- A robot column's square base plate bolts down onto a flat steel plinth. This piece goes between them at each corner, so that the base stands on four small true spots and can't rock.
- Datum: the column's axis. Base plate 390 mm square with 20 mm corner radii; one M20 bolt at 155 mm from the axis in both directions.
- It is welded under the base plate, and the bolt passes through it into the plinth.
- Load: the bolt's clamping force, plus up to 10 kN of compression as the arm swings.
- Welding will leave the base plate slightly bent.
- 800 a year.

Rocking is the problem, so the bearing faces must lie in one plane after welding. Each pad is laser cut from S235 plate 3 mm over thickness, welded on, and faced together with the other three down to 5 mm. Only four small areas are then machined, and not the whole base.

At 80 mm square, centred on the bolt, the pad ends flush with the base plate: 155 + 40 = 195 mm, half of 390. Its 20 mm corners match the plate's. About 5,700 mm² remain round the 22 mm hole, so 10 kN adds under 2 MPa to the bolt's clamping pressure. The hole gives an M20 bolt 2 mm of play, enough for the weld's placing error.

The model, in build123d:

```python
"""Foot pad, drawn about its bolt's axis, which stands 155 mm from the column's in both directions; z = 0 is the face on the plinth."""

from build123d import *

UP = (0, 0, 1)
CLEAR = {3: 3.4, 4: 4.5, 5: 5.5, 6: 6.6, 8: 9, 10: 11, 12: 13.5, 20: 22}
BASE_R = 20
FOOT = 80
FOOT_T = 5


def rounded(length, width, radius):
    if 2 * radius < min(length, width):
        return RectangleRounded(length, width, radius)
    return Circle(radius) if length == width else SlotOverall(length, width)


def slab(length, width, thickness, radius=0, centre=(0, 0), z=0, mode=Mode.ADD):
    with BuildSketch(Plane.XY.offset(z)) as outline:
        with Locations(centre):
            rounded(length, width, radius) if radius else Rectangle(length, width)
    extrude(outline.sketch, thickness, dir=UP, mode=mode)


with BuildPart() as piece:
    slab(FOOT, FOOT, FOOT_T, BASE_R)
    Hole(CLEAR[20] / 2)

result = piece.part
```
